- Throws a lever open when its latch lets go, and holds it open at 90°.
- Datum: the lever's pivot, a 3 mm steel pin. The lever hangs down when shut.
- Fixed support: a second 3 mm pin, parallel, 14 below the first.
- Moving support: the inner face of the lever's web, 3.6 from the pivot's axis on the side to which the lever opens.
- Room along the pin: 17 between the lever's arms.
- Torque: at 90° it must beat the lever's weight, about 12 N mm, with margin for friction. Shut, no more than 80 N mm, so that closing stays easy.
- Warm air to 60 °C; a few hundred swings in its life.
- 100,000 a year, fitted by hand before the pin goes in.

A torsion spring wound round the pivot needs no room of its own. One leg lies behind the second pin and the other pushes on the web; both are straight and 15.5 long, so the first reaches past the pin at 14.

The torque must not fall away over the swing, which calls for many coils and a good preload. Spring steel wire of 0.8 with about 11.5 turns at a mean diameter of 4.4 gives some 25 N mm per radian. Wound by 145° when shut, it gives about 60 N mm. At 90° open, 55° remain and give over 20, against 12 of weight.

Closing winds it tighter, which is the right way to load a coil. The inside is still 3.6 when shut and clears the 3 mm pin. The coils take up 11 of the 17 available. At 60 N mm the wire sees about 1,200 MPa, or 0.6% of strain. It is coiled to shape by a spring maker.

The part in CadQuery (millimetres):

```python
"""Handle spring."""

import math
import cadquery as cq

WIDTH = 136
WALL = 2
PLAY = 0.2
RIM_SIDE = 2.1
SIDE_X = WIDTH / 2 - RIM_SIDE - PLAY  # outer face of both side walls
PIVOT = cq.Vector(-62.1, 0, 50)
STOP_R = 14
PIN_D = 3
FACE_X = -SIDE_X - WALL - PIVOT.x  # outer face of the web
WIRE = 0.8
COIL_R = 2.2
COIL_PITCH = 0.9
COILS = 11
LEG = 15.5
PIN_LEG = math.degrees(math.asin((COIL_R + (PIN_D + WIRE) / 2) / STOP_R))  # each leg's slant from the upright
WEB_LEG = math.degrees(math.asin((-FACE_X - WALL - WIRE / 2 - COIL_R) / LEG))
WRAP = 360 * COILS + 180 + PIN_LEG - WEB_LEG


def handle_spring_path():
    """About the coil's middle, with the handle shut: from the leg behind the pin to the leg on the web."""
    length = COIL_PITCH * WRAP / 360
    helix = cq.Wire.makeHelix(COIL_PITCH, length, COIL_R).Edges()[0]
    coil = helix.moved(cq.Location((0, 0, -length / 2), (0, 0, 1), -PIN_LEG))
    first, last = (
        cq.Vector(-LEG * math.sin(a), LEG * math.cos(a), 0)
        for a in (math.radians(-PIN_LEG), math.radians(WRAP - PIN_LEG))
    )
    start, end = coil.startPoint(), coil.endPoint()
    return [cq.Edge.makeLine(start - first, start), coil, cq.Edge.makeLine(end, end + last)]


path = handle_spring_path()
leg_end = path[0].startPoint()
leg_dir = path[0].endPoint() - leg_end

result = (
    cq.Workplane(cq.Plane(origin=leg_end, xDir=(0, 0, 1), normal=leg_dir))
    .circle(WIRE / 2)
    .sweep(cq.Workplane(obj=cq.Wire.assembleEdges(path)), isFrenet=True, transition="transformed")
)
```
